A toy's open mainspring, a strip 0.15 mm thick, is wound on this core, which takes its hooked inner end (0.65 mm inside radius, 100°), must let go if turned backward, and may not curl the coils tighter than 2.8 mm radius. It sits on an arbor's 2.4 mm square with corners rounded to 3.1 mm and keeps a ratchet disc seated; from that disc's face, pinions end at 0.4 mm, the spring lies from 1.7 to 6.3 and a frame plate begins at 6.4, while 1.5 mm shafts pass 11.75 and 12 mm from the axis. The coils must not touch the pinions, the key can apply 150 N mm, and 50,000 are needed a year.

A lip, a shield and a square bore in one small piece point to moulding, and acetal slides well against coils and plate. The body is 6 mm across. A flange 21 mm across and 0.8 mm thick stands between coils and pinions, and clears the nearer shaft by 0.5 mm. The hub below it leaves the pawls 0.8 mm to rise.

The spring hooks over a rounded lip. Turned backward, the hook rides out along a flat.

That flat leaves only 0.8 mm of wall, which a tight bore could split. So the bore is 2.45 mm and takes the torque by its shape, at about 20 MPa under 150 N mm. Two small ribs on the thick walls are 0.1 mm tight together and hold the core against the disc.

The part in build123d (millimetres):

```python
"""Spring core. The spring closes on it and hooks over its lip; turned backward, the hook rides out along the flat. Its hub keeps the ratchet disc seated.
z runs along the arbor from the middle of the frame; the disc's face, on which the hub stands, is at z = -1.5."""

import math
from build123d import *

PLAY = 0.1
FRAME_T = 0.4
FRAME_W = 10.6
SQUARE = 2.4
SQUARE_CORNER = 3.1
GEAR_T = 0.6
GEAR_X = -2.4
DISC_T = 0.2
CORE_D, CORE_FLAT, SHIELD_D, SHIELD_T, SHIELD_X = 6, 2, 21, 0.8, -0.7  # the spring's core, and its flange that shields the gears
CORE_GRIP, CORE_RIB, CORE_LEAD = 0.1, 0.5, 0.3  # its bore clears the square, and only two crush ribs on the thick walls are tight: by how much, their diameter, the lead-in
SPRING_T = 0.15
CATCH_R = 0.65
CATCH_ARC = 100


def polar(r, degrees, centre=(0, 0)):
    return centre[0] + r * math.cos(math.radians(degrees)), centre[1] + r * math.sin(math.radians(degrees))


INNER = FRAME_W / 2 - FRAME_T  # inner face of a side plate
SHOULDER = INNER - PLAY  # shoulders of the shafts
DISC_X = GEAR_X + GEAR_T + PLAY


def outline(corners):
    """A face through corners (u, v) or (u, v, radius)."""
    if sum(a[0] * b[1] - a[1] * b[0] for a, b in zip(corners, [*corners[1:], corners[0]])) < 0:
        corners = corners[::-1]
    points, ends, edges = [Vector(c[0], c[1]) for c in corners], [], []
    for k, corner in enumerate(corners):
        way_in, way_out = (points[k] - points[k - 1]).normalized(), (points[(k + 1) % len(points)] - points[k]).normalized()
        reach = corner[2] * math.tan(math.radians(way_in.get_angle(way_out)) / 2) if len(corner) > 2 else 0
        ends.append((points[k] - way_in * reach, points[k] + way_out * reach, way_in))
    for (_, last, _), (start, end, way_in) in zip([ends[-1], *ends], ends):
        if (start - last).dot(way_in) < -1e-6:
            raise ValueError(f"no room for the radius near {start}")
        edges += [Edge.make_line(last, start)] if (start - last).length > 1e-6 else []
        edges += [Edge.make_tangent_arc(start, way_in, end)] if (end - start).length > 1e-6 else []
    return Sketch([Face(Wire(edges))])


def revolved(section):
    with BuildPart() as piece:
        revolve(Plane.XZ * outline(section), Axis.Z)
    return piece.part


CORE_X = DISC_X + DISC_T
COIL_0 = (CORE_D + SPRING_T) / 2 + 0.02  # middle of the strip where it lies on the core
CATCH_AT = (COIL_0 - SPRING_T / 2 - CATCH_R, 0)  # centre of the spring's hook, and of the core's lip

lip, rib_foot = CATCH_R - 0.02, CORE_X + CORE_LEAD
rib = revolved([(0, rib_foot), (CORE_RIB / 4, rib_foot), (CORE_RIB / 2, rib_foot + CORE_LEAD), (CORE_RIB / 2, SHOULDER), (0, SHOULDER)])
with BuildPart() as core:
    with BuildSketch(Plane.XY.offset(CORE_X)):
        Circle(CORE_D / 2)
    extrude(amount=SHIELD_X - CORE_X)
    with BuildSketch(Plane.XY.offset(SHIELD_X)):
        Circle(SHIELD_D / 2)
    extrude(amount=SHIELD_T)
    with BuildSketch(Plane.XY.offset(SHIELD_X + SHIELD_T)):
        with BuildLine():
            nose, flat_end = polar(lip, CATCH_ARC, CATCH_AT), (CORE_FLAT, math.sqrt(CORE_D**2 / 4 - CORE_FLAT**2))
            root = (CORE_FLAT, nose[1] - (nose[0] - CORE_FLAT) * math.tan(math.radians(CATCH_ARC - 90)))
            ThreePointArc((CORE_D / 2, 0), (-CORE_D / 2, 0), flat_end)
            Polyline(flat_end, root, nose)
            CenterArc(CATCH_AT, lip, 0, CATCH_ARC)
        make_face()
    extrude(amount=SHOULDER - SHIELD_X - SHIELD_T)
    with BuildSketch(Plane.XY.offset(CORE_X)):
        Rectangle(SQUARE + PLAY / 2, SQUARE + PLAY / 2)
        Circle((SQUARE_CORNER + PLAY / 2) / 2, mode=Mode.INTERSECT)
    extrude(amount=SHOULDER - CORE_X, mode=Mode.SUBTRACT)
    chamfer(core.faces().sort_by(Axis.Z)[0].inner_wires()[0].edges(), CORE_LEAD)
    with GridLocations(0, SQUARE - CORE_GRIP + CORE_RIB, 1, 2):
        add(rib)

result = core.part
```
